A padlock's two bolts are held out, released and driven out again by one cam, fixed for good on the 3.4 mm end of a soft steel spindle that rises 3.1 mm to open the lock and 4.9 mm to change its code. Above the spindle's shoulder, the opposed bolts lie at 9.55 mm, with 1.6 mm flat tails and 45° cones behind, 5.6 mm from the axis when out, and must be free to come in by 1.6 mm before the opening lift ends; the body offers an 8.3 mm guide bore, a 45° conical seat from 7.8 mm up, an 11.6 mm bore above it and a roof at 15.25 mm. A 5.4 mm return spring stands on a loose anvil of 5.7 mm, seated at 1.95 mm; each bolt can push inward with 1.8 kN, and a punch may strike the anvil. Outdoor use; 100,000 a year.

The bolts' tails are small: 1.8 kN on 1.6 mm means at least 1,800 / 2 = 900 MPa. That calls for hardened steel, so the cam is 420 stainless at 48 HRC. Metal injection moulding forms cup, ramp and bore along one pull.

The land is 11 mm across and 1.2 mm high and stands 0.1 mm clear between the tails, so that opposite thrusts cancel through it. Below it a 45° ramp leads to an 8 mm neck. The neck comes level with the tails after 2.7 mm of lift, within the 3.1 allowed. On the way down the ramp drives the bolts out, and then rests on the body's cone, which also takes a punch's blow.

The 6 mm cup holds spring and anvil. Its floor has a countersunk hole, so that the spindle's end can be riveted 0.2 mm below the anvil. The top ends at 10.35 mm and meets the roof at 4.9 mm of lift.

The model, in CadQuery:

```python
"""Cam. Neck, ramp and land for the bolts, round a cup for the anvil and the return spring.

z runs up the lock; the spindle's shoulder, on which the cam stands, lies at z = 34.95.
"""

import cadquery as cq
from math import radians, tan

ENGAGE = 1.3
WHEELS = 4
PITCH = 6.6
WHEEL_W = 4
FIRST_WHEEL = 10.5
SHIELD_H = 0.4
SLEEVE_D = 8
LEAD = 0.25
END_FLOAT = 0.25
OPEN_STROKE, RECODE_STROKE = 3.1, 4.9  # the bolts are right back at 2.7
TENON_D = 3.4
RIVET_H = 0.7
EASE = 0.3
CUP_D, LAND_H, RAMP, LEG_ROOM = 6, 1.2, 45, 0.3  # drawn back, each bolt clears the shackle's leg by LEG_ROOM
ANVIL_L = 3.2
FLANGE_D = 5.7
RIVET_SUNK = 0.2
SCREW_L = 12
SCREW_SEAT = 55.2
FIT = 0.1
ROOF = 50.2
WHEEL_Z = [FIRST_WHEEL + i * PITCH for i in range(WHEELS)]
FIN_H = WHEEL_W + SHIELD_H
SLEEVE_Z = [z + FIN_H for z in WHEEL_Z]
SHOULDER = SLEEVE_Z[-1] + END_FLOAT
CAM_TOP = ROOF - RECODE_STROKE
CUP_FLOOR = SCREW_SEAT - SCREW_L - OPEN_STROKE - ANVIL_L
RIVET_TOP = CUP_FLOOR - RIVET_SUNK
BOLT_THROW = ENGAGE + LEG_ROOM
LAND_R = SLEEVE_D / 2 + BOLT_THROW - FIT
RAMP_LOW = CAM_TOP - LAND_H - (BOLT_THROW - FIT) / tan(radians(RAMP))


def turned(*profile):
    """A round solid about z, from its (radius, z) corners."""
    return (
        cq.Workplane("XZ")
        .polyline([(0, profile[0][1]), *profile, (0, profile[-1][1])])
        .close()
        .revolve(360, (0, 0, 0), (0, 1, 0))
    )


neck, cup, bore, lean = SLEEVE_D / 2, CUP_D / 2, TENON_D / 2, FIT * 0.7
cam = turned(
    (neck - lean - LEAD, SHOULDER),
    (neck - lean, SHOULDER + LEAD),
    (neck, RAMP_LOW),
    (LAND_R, CAM_TOP - LAND_H),
    (LAND_R, CAM_TOP),
).cut(
    turned(
        (bore + EASE, SHOULDER),
        (bore + FIT / 2, SHOULDER + LEAD),
        (bore + FIT / 2, RIVET_TOP - RIVET_H + FIT / 2),
        (bore + RIVET_H, RIVET_TOP),
        (bore + RIVET_H, CUP_FLOOR),
        (FLANGE_D / 2, CUP_FLOOR),
        (cup - lean, CUP_FLOOR + FIT),
        (cup, CAM_TOP),
    )
)

result = cam
```
